Fill the eye of a 44 kg wound transformer ring, so that it can be hoisted and then held on its mount. The eye is 124.6 mm across and the ring 93 mm thick; its edges are rounded to 13 mm. Heights count from the ring's middle.

From below, a 50 mm square steel tube stands 22 mm into the eye; it may measure 50.5 mm with its coat, and its corners have a radius of about 6 mm. It must take the ring's weight and twist, 4.3 kN sideways in a 10 g shock. An M12 bolt on the axis may only be pulled. The ring's lower face rests on a flat pad. Above, a clamp with its bush reaches down to 17.5 mm.

Two M8 lifting inserts, hexagons 14 mm across flats and 24 mm long, sit 80 mm apart and open upward. The windings beside it may reach 127 °C. 2000 rings a year.

The wound eye is never exactly round, so I pour the plug in place: polyurethane fills every hollow and bonds to the ring. The tools are simple: a plate with the socket's form, a pin for the bolt's bore and a bar that holds the inserts.

The socket is 52.4 mm square at its mouth, 24 mm deep, with a 2 mm lead-in. That gives the tube 1.2 mm of play a side. The bolt's bore is 16 mm, 2 mm clear a side, so the tube meets resin before the bolt is touched. At 10 g the tube's flat, 38 mm wide and 20 mm deep in the resin, presses with 4300 / (38 × 20) = 5.7 MPa. How the resin bears that when hot must be tested.

For hoisting, the foot spreads to 141 mm under the ring's rounded edge, so the ring hangs on resin and not on the bond alone. The inserts' hexagons resist turning, and a groove in each resists pulling out.

The top stops at 15 mm, 2.5 mm below the bush.

The part in CadQuery (millimetres):

```python
"""Centre plug. Its foot flares out under the ring, so that the ring can hang from it, and has a socket for the spigot."""

import math

import cadquery as cq

CORE_ID = 160
CORE_H = 67
WINDING_BUILD = (7.1, 4.75, 4.75)  # three layers of the enamelled wire in the eye, two on the rim and on each face
LAYERS = {  # build in the eye, on the rim and on each face, from the core outward
    "core wrap": (1.5, 1.5, 1.5),
    "secondary": WINDING_BUILD,
    "inner barrier": (0.5, 0.5, 0.5),
    "screen": (0.5, 0.5, 0.5),
    "outer barrier": (0.5, 0.5, 0.5),
    "primary": WINDING_BUILD,  # outermost, where it keeps 0.64 mH and 0.16 ohms against a surge when the core saturates
    "outer wrap": (0.5, 0.5, 0.5),
}
EYE_R = CORE_ID / 2 - sum(build[0] for build in LAYERS.values())
FACE_BUILD = sum(build[2] for build in LAYERS.values())  # also the radius of the ring's inner corners
RING_HALF = CORE_H / 2 + FACE_BUILD
PAD_T = 3
SPIGOT = (50, 3, 25)
SOCKET_PLAY = 1.2  # a side, at the mouth of the plug's socket: it takes any coated tube to EN 10219, with sides to 50.5 and corners from R4.8
SOCKET_R = 3
SOCKET_DEPTH = SPIGOT[2] - PAD_T + 2
SOCKET_DRAFT = 0.5
SOCKET_LEAD_IN = 2
PLUG_BORE = 16  # clear of the bolt, which so is only pulled
PLUG_TOP = 15
PLUG_FOOT = 141
INSERT = (14, 24)  # across flats and length; two eye bolts in these hoist the 44 kg ring
INSERT_GROOVE = (11, 5)
INSERT_PITCH = 80
INSERTS = [(side * INSERT_PITCH / 2, 0, PLUG_TOP) for side in (-1, 1)]


def insert_form():
    """The outside of a lifting insert, from z = 0 down: a hexagon against turning, a groove against pulling out."""
    flats, length = INSERT
    neck, groove = INSERT_GROOVE
    ring = (
        cq.Workplane("XY", origin=(0, 0, groove - length))
        .circle(flats)
        .circle(neck / 2)
        .extrude(groove)
    )
    return cq.Workplane("XY").polygon(6, flats / math.cos(math.pi / 6)).extrude(-length).cut(ring)


def flare_point(angle):
    """Point on the ring's lower inner corner, at an angle below the level of the corner's centre."""
    return (
        EYE_R + FACE_BUILD * (1 - math.cos(angle)),
        -CORE_H / 2 - FACE_BUILD * math.sin(angle),
    )


foot_angle = math.acos((EYE_R + FACE_BUILD - PLUG_FOOT / 2) / FACE_BUILD)

plug = (
    cq.Workplane("XZ")
    .moveTo(PLUG_BORE / 2, -RING_HALF)
    .lineTo(PLUG_FOOT / 2, -RING_HALF)
    .lineTo(*flare_point(foot_angle))
    .threePointArc(flare_point(foot_angle / 2), flare_point(0))
    .lineTo(EYE_R, PLUG_TOP)
    .lineTo(PLUG_BORE / 2, PLUG_TOP)
    .close()
    .revolve(360, (0, 0, 0), (0, 1, 0))
)

for flare, depth, angle in ((0, SOCKET_DEPTH, SOCKET_DRAFT), (SOCKET_LEAD_IN, SOCKET_LEAD_IN + 1, 45)):
    side = SPIGOT[0] + 2 * (SOCKET_PLAY + flare)
    mouth = cq.Sketch().rect(side, side).vertices().fillet(SOCKET_R + flare)
    plug = plug.cut(
        cq.Workplane("XY", origin=(0, 0, -RING_HALF)).placeSketch(mouth).extrude(depth, taper=angle)
    )

for position in INSERTS:
    plug = plug.cut(insert_form().translate(position))

result = plug
```
